- Left-hand support for the sliding charcoal grate of a smoker.
- Datum: cabinet centre on the floor's top. Distances are to the left, to the front or back, and up.
- A runner channel that carries the grate is welded on: back face 143 left, from 144 front to 156 back, 8 to 55.5 up.
- The grate's bars end 140.5 left, with tops 64 up. When the grate is drawn out 200, its last bar is 88 behind the tipping point and must be held down, within 3° of level.
- An ash pan slides inside, reaching 138 left.
- Floor: M5 thread at 152 left, 154 front; the screw is driven from above, through the front opening.
- Back wall: inner face 178 back, M5 hole at 130 left, 61 up, with its screw driven from the front.
- Loads: 25 N down, 9 N up. Up to 300 °C, ash.
- 30,000 a year.

One folded strip of 1 mm DC01 does it all. An upright web, 143 from the centre, takes the runner. Its foot turns outward and leaves the floor clear for the ash pan.

The foot runs 19 mm ahead of the web, so the floor screw sits in the open, under a straight screwdriver. At the rear a flange turns inward to reach the back wall's hole. Both holes are 6.5 mm, which gives the M5 screws room for errors in the welded cabinet.

The top edge, 72 up, is bent inward and 20° downward into an 8 mm lip. It reaches 6 mm over the bars' ends and hangs 4.2 above them, so the drawn grate tilts by atan(4.2/88) = 2.7° at most. The front edge is turned outward.

The blank is cut and pierced in one stroke and folded on a brake. Heat-resistant powder follows the welding of the runner.

The part in CadQuery (millimetres):

```python
"""Left rail. x = 0 is the web's inner face, 143 left of the cabinet's centre."""

import math

import cadquery as cq

MEDIUM = 1.0
WIDE = {5: 6.5, 6: 7}  # where holes must meet across bends or welds
DEPTH = 356
RAIL_X, RAIL_FRONT, RAIL_H = 143, -144, 72
RAIL_LIP, RAIL_LIP_ANGLE = 8, 110  # reaches over the ends of the fire bars and keeps the grate from tipping
RAIL_FOOT_HOLE, RAIL_BACK_HOLE = (152, -154), (130, 61)


def make_right_rail():
    """Stands on the floor: a foot and a front edge turned outward, a lip and a rear flange turned inward."""
    front, back, low, high = RAIL_FRONT + 2 * MEDIUM, DEPTH / 2 - 2 * MEDIUM, 2 * MEDIUM, RAIL_H - 2 * MEDIUM

    # wall with the front edge and the rear flange, seen from above
    wall = (
        cq.Workplane("XY", origin=(0, 0, low))
        .moveTo(low + 5, front - 2 * MEDIUM)
        .lineTo(low, front - 2 * MEDIUM)
        .tangentArcPoint((0, front), relative=False)
        .lineTo(0, back)
        .tangentArcPoint((-MEDIUM, back + MEDIUM), relative=False)
        .lineTo(-MEDIUM - 21, back + MEDIUM)
        .lineTo(-MEDIUM - 21, back + 2 * MEDIUM)
        .lineTo(-MEDIUM, back + 2 * MEDIUM)
        .tangentArcPoint((MEDIUM, back), relative=False)
        .lineTo(MEDIUM, front)
        .tangentArcPoint((low, front - MEDIUM), relative=False)
        .lineTo(low + 5, front - MEDIUM)
        .close()
        .extrude(high - low)
        .edges("|Y and (>X or <X)")
        .fillet(2)
    )

    # foot, bent out of the wall and longer than it at the front
    foot = (
        cq.Workplane("XZ", origin=(0, back, 0))
        .moveTo(18, 0)
        .lineTo(low, 0)
        .tangentArcPoint((0, low), relative=False)
        .lineTo(0, high)
        .lineTo(MEDIUM, high)
        .lineTo(MEDIUM, low)
        .tangentArcPoint((low, MEDIUM), relative=False)
        .lineTo(18, MEDIUM)
        .close()
        .extrude(back - front)
    )
    toe_end = RAIL_FOOT_HOLE[1] - 9
    toe = cq.Workplane("XY", origin=(low, toe_end, 0)).box(18 - low, back - toe_end, MEDIUM, centered=False)

    def lip_point(radius, angle, reach=0):
        """A point on the lip's bend, or that far beyond it."""
        a = math.radians(angle)
        return (
            -MEDIUM + radius * math.cos(a) - reach * math.sin(a),
            high + radius * math.sin(a) + reach * math.cos(a),
        )

    inner, outer = MEDIUM, 2 * MEDIUM
    lip = (
        cq.Workplane("XZ", origin=(0, back, 0))
        .moveTo(MEDIUM, high)
        .threePointArc(lip_point(outer, RAIL_LIP_ANGLE / 2), lip_point(outer, RAIL_LIP_ANGLE))
        .lineTo(*lip_point(outer, RAIL_LIP_ANGLE, RAIL_LIP))
        .lineTo(*lip_point(inner, RAIL_LIP_ANGLE, RAIL_LIP))
        .lineTo(*lip_point(inner, RAIL_LIP_ANGLE))
        .threePointArc(lip_point(inner, RAIL_LIP_ANGLE / 2), (0, high))
        .close()
        .extrude(back - front)
        .faces("<Z")
        .edges("not |Y")
        .fillet(3)
    )

    foot_hole = (
        cq.Workplane("XY")
        .center(RAIL_FOOT_HOLE[0] - RAIL_X, RAIL_FOOT_HOLE[1])
        .circle(WIDE[5] / 2)
        .extrude(2.5, both=True)
    )
    back_hole = (
        cq.Workplane("XZ", origin=(0, back, 0))
        .center(RAIL_BACK_HOLE[0] - RAIL_X, RAIL_BACK_HOLE[1])
        .circle(WIDE[5] / 2)
        .extrude(2.5, both=True)
    )
    return wall.union(foot).union(toe).union(lip).cut(foot_hole).cut(back_hole)


result = make_right_rail().mirror("YZ")
```
